A small conveyor for O-rings needs a support under its belt's upper run, which also ties its two side plates together. Positions are from the head roller's axis, heights from the underside of the upper run.
- The side plates' inner faces are 38 mm apart. Each has two M4 screws, 80 and 205 mm along and 5 mm down, which reach 8.5 mm inward.
- The belt is 20 mm wide. Both rollers are 16 mm thick; the tail roller is 243 mm along. The lower run passes 16 mm down.
- A round drive cord, 2 mm thick, leaves the head roller at a pitch radius of 7 mm for an equal pulley 107 mm along and 43 mm below the roller's axis.
- A gate above the belt can press down with 57 N, 103 mm along.
- Greased rings; the belt runs in most cycles.
- 2,000 a year.

The belt rubs on this piece whenever it runs, so it is acetal, which slides well without oil and isn't harmed by the rings' grease. It is a plain block milled from plate, 201 x 38 x 10 mm. Its full width spaces the side plates, and its top lies level with the rollers, so the belt runs on flat.

Ten millimetres of thickness put the screws in mid-height and leave 6 mm above the lower run.

The ends follow from the neighbours. The block begins 30 mm along, where the drive cord passes 1.4 mm under its lower edge; 5 mm nearer the roller they would touch. It ends at 231 mm, 4 mm short of the tail roller.

Four M4 threads, 10 mm deep, are tapped into the edges in a jig. The gate presses 23 mm from a pair of screws, so 57 N hardly bends the block.

The part in OpenSCAD (millimetres):

```openscad
// Belt slide. The head roller's axis is at x = -105, the underside of the belt's upper run at z = 109; z is up. The cheeks are the side plates.

$fn = 96;
eps = 0.2;

belt_top = 110;
belt_thick = 1;

cheek_front = [-174, -166];
cheek_rear = [-128, -120];
cheek_slide = [-75, 126];
cheek_ties = [-25, 100];

pitch = 0.7;  // M4

slide_z = belt_top - belt_thick - 5;


// A blind thread with its pilot hole below it. The mouth is at the origin, +z out of the piece.
module tapped(d, depth, pitch) {
    translate([0, 0, -depth])
        cylinder(d = d, h = depth + eps);
    translate([0, 0, -depth - 1.6 * pitch])
        cylinder(d = d - pitch, h = 1.6 * pitch + eps);
}

// A block between pairs of coordinates.
module block(x, y, z) {
    translate([x[0], y[0], z[0]])
        cube([x[1] - x[0], y[1] - y[0], z[1] - z[0]]);
}

module belt_slide_holes() {
    for (x = cheek_ties) {
        translate([x, cheek_front[1], slide_z])
            rotate([90, 0, 0])
                tapped(4, 10, pitch);
        translate([x, cheek_rear[0], slide_z])
            rotate([-90, 0, 0])
                tapped(4, 10, pitch);
    }
}

// carries the belt's upper run and ties the cheeks
module slide() {
    difference() {
        block(cheek_slide, [cheek_front[1], cheek_rear[0]], [slide_z - 5, slide_z + 5]);
        belt_slide_holes();
    }
}

slide();
```
